- The front edge of a sloping shelf rests on three upright tubes. This part closes each tube's top and gives the shelf a seat and a fixing.
- Tube: 28 mm outside, 1.5 mm wall, cut square. Datum: the centre of its top end.
- The shelf's underside passes 10 mm above the datum and rises 15 degrees toward the back.
- A 4.8 x 22 mm tapping screw comes through the shelf, square to it, on the tube's axis where that meets the underside. The shelf takes up 8 mm of its length.
- A clamp surrounds the tube right up to its top end, so nothing may stand out past the tube there.
- Load: up to 125 N downward.
- 360 a year, with no mould available.

The sloping seat rules out a stock tube plug, and 360 a year don't pay for a mould, so I print the cap in PA12 powder.

The upper part has the tube's own 28 mm diameter and stands on its rim, so it stays clear of the clamp. Its top is cut at 15 degrees and passes 10 mm above the tube on the axis, so the tray lies flat on it. The load goes straight into the tube wall: 125 N on 125 mm² of rim is 1 MPa.

Below, a 24.4 mm plug reaches 20 mm into the 25 mm bore. The 0.3 mm gap all round is for epoxy, which needs no hole through the tube. The screw hole is 3.8 mm wide and 18 mm deep, square to the slope. The screw bites 14 mm, and the hole ends inside the plug with solid nylon around it.

The model, in build123d:

```python
"""Post cap. Plugs a front post; its top lies in the slope of the lower tray."""

import math
from build123d import *

TUBE, TUBE_WALL = 28, 1.5
CLAMP_RUN = 42
LOWER_SLOPE = 15
CLIP_RISE = 30


def cos(degrees):
    return math.cos(math.radians(degrees))


CAP_RISE = CLIP_RISE / cos(LOWER_SLOPE) - CLAMP_RUN / 2


def lathed(points):
    """Half section (radius, height) of a piece that is round about z."""
    with BuildSketch(Plane.XZ) as section:
        Polygon(*points, align=None)
    return section.sketch


top = Plane.XY.offset(CAP_RISE).rotated((LOWER_SLOPE, 0, 0))
with BuildPart() as cap:
    plug = TUBE / 2 - TUBE_WALL - 0.3  # with room for the epoxy
    revolve(lathed([(0, -20), (plug - 1, -20), (plug, -18), (plug, 0), (TUBE / 2, 0), (TUBE / 2, 2 * CAP_RISE), (0, 2 * CAP_RISE)]), Axis.Z)
    split(bisect_by=top, keep=Keep.BOTTOM)
    with Locations(top):
        Hole(3.8 / 2, 18)

result = cap.part
```
